- The only link between a gripper's wrist flange and the plate that carries its fingers.
- Datum: the plate's top face, z up.
- Plate: a 10 H7 socket, 9 mm deep. A 4 mm spring pin crosses it along x at z = −4.5 mm.
- Flange: its underside is at z = 75 mm, with a 10 H7 socket 14 mm deep. An M6 flat-point set screw comes from −x at z = 82 mm. It must fix the stem's angle, and the hand must not drop if it eases.
- Loads: 100 N sideways, 55 mm below the datum, or vertically, 64 mm from the axis; 6.4 N m of twist.
- Indoors, wiped clean, in plain view.
- 600 a year.

With 10 mm sockets at both ends, a plain 10 mm bar does the job, 98 mm long. I turn it from 303 stainless, which cuts freely and needs no paint when wiped.

The push acts 130 mm below the flange: 100 × 130 = 13,000 N mm, over a section modulus of 98.2 mm³, is 132 MPa. Yield is about 240 MPa. The pin hole leaves about 40 mm³, and the vertical push, with 100 × 64 = 6,400 N mm, would give 160 MPa there.

Both ends are 9.97 mm, so they slide into the sockets, with 0.5 mm chamfers to start them.

For the set screw I mill a flat 1 mm deep and 6.2 mm long. It is sunk between shoulders rather than run out to the end, so an eased screw still catches the stem. The cross hole for the pin lies in the same plane, which sets the plate's angle to the flange.

CAD program (CadQuery, mm):

```python
"""Stem."""

import cadquery as cq

STEM_D, STEM_FREE = 10, 75
FLANGE_SOCKET = 14
PLATE_SOCKET = 9
PILOT_PLAY = 0.03
PILOT_EDGE = 0.5
LOCK_Z = 7
FLAT_L = 6.2
FLAT_DEPTH = 1
FLAT_R = 0.5
PIN_D = 4
PIN_Z = 5.5
PLATE_T = 10
PILOT_D = STEM_D - PILOT_PLAY

stem = (
    cq.Workplane("XY")
    .circle(STEM_D / 2)
    .extrude(STEM_FREE)
    .faces(">Z")
    .workplane()
    .circle(PILOT_D / 2)
    .extrude(FLANGE_SOCKET)
    .faces("<Z")
    .workplane()
    .circle(PILOT_D / 2)
    .extrude(PLATE_SOCKET)
    .faces("<Z or >Z")
    .edges()
    .chamfer(PILOT_EDGE)
)

flat = (
    cq.Workplane("XZ")
    .center(FLAT_DEPTH - STEM_D, STEM_FREE + LOCK_Z)
    .rect(STEM_D, FLAT_L)
    .extrude(STEM_D, both=True)
    .edges("|Y")
    .fillet(FLAT_R)
)

pin_hole = (
    cq.Workplane("YZ")
    .center(0, PIN_Z - PLATE_T)
    .circle(PIN_D / 2)
    .extrude(STEM_D, both=True)
)

result = stem.cut(flat).cut(pin_hole)
```
